This hollow shaft carries a motor's torque along a robot's forearm to a reducer. Positions are in mm from its rear end.

- Rear: holds the outer ring of a 35 × 47 × 7 bearing at 0 to 7
- Gear, 55 bore with a 16 mm keyway, at 5 to 41; it is fitted from the rear
- Bearing 55 × 80 × 13 at 41 to 54, also from the rear
- Shaft seals: 60 × 80 × 8 at 59 to 67; 58 × 80 × 8 at 651 to 659
- Inside: a separate shaft turns along the whole length, 35 mm in the rear bearing and 40 mm from 9 on; its 40 × 52 × 7 seal sits at 651 to 658
- Reducer sleeve, 51.95 outside, enters from the front to 661; its key is 7.96 wide, lies at 669 to 691 and stands out to radius 29
- 84 N m at peak, 1,100 rpm
- 300 a year

Everything here is a seat on a tube, so I start from drawn 42CrMo4 tube and turn it to 694 mm. Torsion is low: the thinnest plain section, 58 over 52 mm, sees 6 MPa at 84 N m.

The gear's seat is 54.97 mm and the bearing's 55.015 mm. The bearing therefore passes the gear's seat freely and is pressed only over its own width, against a 60 mm shoulder. A circlip groove behind the gear holds it. The groove is 2.15 mm wide, as DIN 471 asks; at 2 mm it would be no wider than the ring is thick. It runs from 2.85 to 5 mm, so the spare 0.15 mm lies toward the rear and the ring goes in freely behind the gear.

The main bore is 43 mm, 1.5 mm clear of the inner shaft all round. The 47 mm bearing bore stops at 7 mm, before the keyseat at 8.5; under it the 4.7 mm deep seat would break through. As built, 1.3 mm remain there.

In front, an 8.1 mm slot takes the sleeve's key with 0.07 mm a side. Its flank carries 3.05 kN on 66 mm², or 46 MPa. The rear seal's track is ground to 59.9 mm.

CAD program (CadQuery, mm):

```python
"""J4 drive shaft. z runs toward its front; its rear end lies at z = 238."""

import cadquery as cq

LEAD = 0.5
SNUG = 0.015
LIGHT = 0.01
PUSH = 0.03  # play of a pilot that centres gearing or of a seat that a keyed gear is pushed onto
CIRCLIP = (52, 2.15)  # DIN 471 on a 55 shaft: groove diameter and width
KEY = (16, 4.7)  # DIN 6885-3 on a 55 shaft: width, depth in the shaft
LAND = 0.1  # ground off a drawn tube where a seal runs, within the seal's h11

ROOT_X = 305
RETAINER_X = 279
TUBE_SEAL = (60, 80, 8)
ROLL_SEAL = (58, 80, 8)
WHEEL_KEY_Z, WHEEL_KEY_L = 262.5, 32
SEAL_X = {"J4": ROOT_X - 8, "J5": 889}
ROLL_SLOT = 8.1  # the sleeve's dog slides in with 0.07 a side, which is half a minute of arc at J4

START, END = 238, 932
gear_r = (55 - PUSH) / 2
retainer_r = (55 + SNUG) / 2
tube_r = TUBE_SEAL[0] / 2
roll_r = ROLL_SEAL[0] / 2
pilot_r = (47 - LIGHT) / 2
retainer_lead = (retainer_r - gear_r) / 3
roll_lead = (tube_r - roll_r) / 3

outside = [
    (gear_r - LEAD, START),
    (gear_r, START + LEAD),
    (gear_r, RETAINER_X),
    (retainer_r - retainer_lead, RETAINER_X),
    (retainer_r, RETAINER_X + retainer_lead),
    (retainer_r, RETAINER_X + 13),
    (tube_r - LEAD, RETAINER_X + 13),
    (tube_r, RETAINER_X + 13 + LEAD),
    (tube_r, 880 - roll_lead),
    (tube_r - roll_lead, 880),
    (roll_r, 880),
    (roll_r, END - LEAD),
    (roll_r - LEAD, END),
]
inside = [
    (pilot_r + LEAD, START),
    (pilot_r, START + LEAD),
    (pilot_r, 245),
    (43 / 2, 245),
    (43 / 2, SEAL_X["J5"]),
    (52 / 2, SEAL_X["J5"]),
    (52 / 2, END - LEAD),
    (52 / 2 + LEAD, END),
]


def groove(seat, z, d, width):
    """The ring that a groove of diameter d takes from a seat, from z on."""
    return cq.Workplane("XY", origin=(0, 0, z)).circle(seat / 2 + 1).circle(d / 2).extrude(width)


def keyseat(x, z, length, width, depth):
    """A round-ended slot along z, sunk from a flat at x."""
    return (
        cq.Workplane("YZ", origin=(x - depth, 0, z))
        .slot2D(length, width, 90)
        .extrude(depth + 1)
    )


result = (
    cq.Workplane("XZ")
    .polyline(outside + inside[::-1])
    .close()
    .revolve(360, (0, 0), (0, 1))
    .cut(groove(55, 240.85, *CIRCLIP))
    # The plunge-ground track of the shaft seal
    .cut(groove(TUBE_SEAL[0], SEAL_X["J4"] - 3, TUBE_SEAL[0] - LAND, TUBE_SEAL[2] + 6))
    .cut(keyseat(55 / 2, WHEEL_KEY_Z, WHEEL_KEY_L, *KEY))
    .cut(keyseat(roll_r, END - 12, 36, ROLL_SLOT, 5))
)
```
